A row of needles must follow a reagent carton whose height varies, so this plate carries the needle bar and lets it ride 2.5 mm up and down on a flat steel wall. From the middle of the row, four spacers of 6 mm diameter and 2 mm length stand on the wall at 68 mm to either side and 28 mm above and below, each under a 9 mm washer. The bar is held by two M3 screws, 71 mm either side at mid-height, which reach 3.5 mm beyond its back. Behind them the wall has upright openings 6.5 mm wide and 11.5 mm long. The carton lifts the bar 40 mm in front of the wall, against about 3 N of weight. Salt solutions can drip on it. Yearly need: 300.

Salt drips and sliding edges call for stainless 304. The plate is punched from 1.5 mm sheet, 156 x 76 mm, and stays flat. The 2 mm spacers leave it 0.5 mm of play under their washers.

Four upright slots of 11 x 6.3 mm run on the 6 mm spacers. The length gives 2.5 mm either way, and the width leaves only 0.3 mm sideways, so the needles stay in line with the septa. The washers overlap the slots by more than 1 mm on each side.

Because the lift acts 40 mm in front, the guides' height matters. Over 56 mm, the 0.5 mm of play lets the bar's front dip by about 0.4 mm. With friction of 0.2 the plate would jam only below 2 x 0.2 x 40 = 16 mm.

The bar's screws need more thread than 1.5 mm of sheet. Collars drawn 1.2 mm to the back give 2.7 mm, and move freely in the wall's openings.

CAD program (CadQuery, mm):

```python
"""Connector plate. It carries the needle bar (the connector), and slides on four spacers; it is tall, so that it does not cock when the carton (the pack) lifts the bar's front.
The origin is the middle of the plate's front face, behind the middle of the row of needles; y points up, and z to the front, away from the wall."""

import cadquery as cq


def grid(us, vs):
    return [(u, v) for v in vs for u in us]


T = 1.5  # sheet
COLLAR = 1.2  # drawn and tapped collars
SPACER = (6, 3.2)  # a screw clamps a spacer, and its washer keeps what slides on it
FLOAT, FLOAT_PLATE, FLOAT_GUIDES = 2.5, (156, 76), grid((-68, 68), (-28, 28))  # the connector rides up and down by 2.5 to meet the pack
CONNECTOR_SCREWS = grid((-71, 71), [0])
M3 = 3

# Upright slots in which the spacers ride through the connector's float.
plate = (
    cq.Workplane("XY", origin=(0, 0, -T))
    .rect(*FLOAT_PLATE)
    .pushPoints(FLOAT_GUIDES)
    .slot2D(SPACER[0] + 2 * FLOAT, SPACER[0] + 0.3, 90)
    .extrude(T)
)

# Drawn and tapped collars for the connector's screws.
plate = (
    plate.copyWorkplane(cq.Workplane("XY"))
    .pushPoints(CONNECTOR_SCREWS)
    .circle((M3 + T) / 2)
    .extrude(-(T + COLLAR))
    .pushPoints(CONNECTOR_SCREWS)
    .hole(M3)
)

result = plate
```
